In the finger drive of a powered hand, the front end of a hardened steel worm runs on a 2.96 mm journal that begins at the end face of its thread, 6.65 mm across at the root. The housing has a 5 mm reamed seat, 3 mm long, at the end of a 10.25 mm bore that holds the worm; that face stands 0.8 mm short of the seat, and the journal is 3.3 mm long up to its end chamfer. About 1,250 bearings a year are needed to guide this journal, greased, at up to 250 rpm. They take up to 210 N across at rest, and 314 N along the worm, toward the seat, when the digit is driven open. The worm needs 0.1 mm of end float.

Side load and end thrust meet at the same corner, so one flanged bush takes both. Phosphor bronze runs well on hardened steel with grease; it is turned and reamed in one chucking, so that bore and outside are true to each other.

The body is 5.03 mm for a press fit in the 5 mm seat, with a tapered lead. The bore is made 3.02 mm, since pressing closes it by about 0.02, and that leaves 0.02 mm a side on the journal. At rest, 210 N on 3 x 3.2 mm is 22 MPa.

The flange is 7 mm across, wider than the thread's root, and 0.7 mm thick, which leaves the 0.1 mm of float. It sits on the worm's side, so the thrust pushes it onto the housing and cannot press the bush out: 314 N on about 30 mm² is 10 MPa.

The part in CadQuery (millimetres):

```python
"""Nose bush. Pressed in from the worm's bore up to its flange; it carries the worm's journal, and its thrust when opening, at 10 MPa.
Z runs along the worm's axis toward the seat, which begins at z = 4; the worm's thread ends at z = 3.2."""

import cadquery as cq

THREAD_TO = 3.2
END_FLOAT = 0.1
LEAD_IN = 0.3
NOSE_BUSH_D, NOSE_FLANGE_D, BORE_END = 5, 7, 4
HOUSING_FRONT = 7
PIN_D = 3
PRESS = 0.03
BUSH_BORE = PIN_D + 0.02  # it closes by this much when the bush is pressed in


def turned(profile):
    """A piece turned about z from its half section (diameter, z)."""
    return (
        cq.Workplane("XZ")
        .polyline([(d / 2, z) for d, z in profile])
        .close()
        .revolve(360, (0, 0), (0, 1))
    )


NOSE_BUSH = ((NOSE_BUSH_D - 0.2, HOUSING_FRONT), (NOSE_BUSH_D + PRESS, HOUSING_FRONT - LEAD_IN), (NOSE_BUSH_D + PRESS, BORE_END),
             (NOSE_FLANGE_D, BORE_END), (NOSE_FLANGE_D, THREAD_TO + END_FLOAT))

result = turned(((BUSH_BORE, HOUSING_FRONT), *NOSE_BUSH, (BUSH_BORE, THREAD_TO + END_FLOAT)))
```
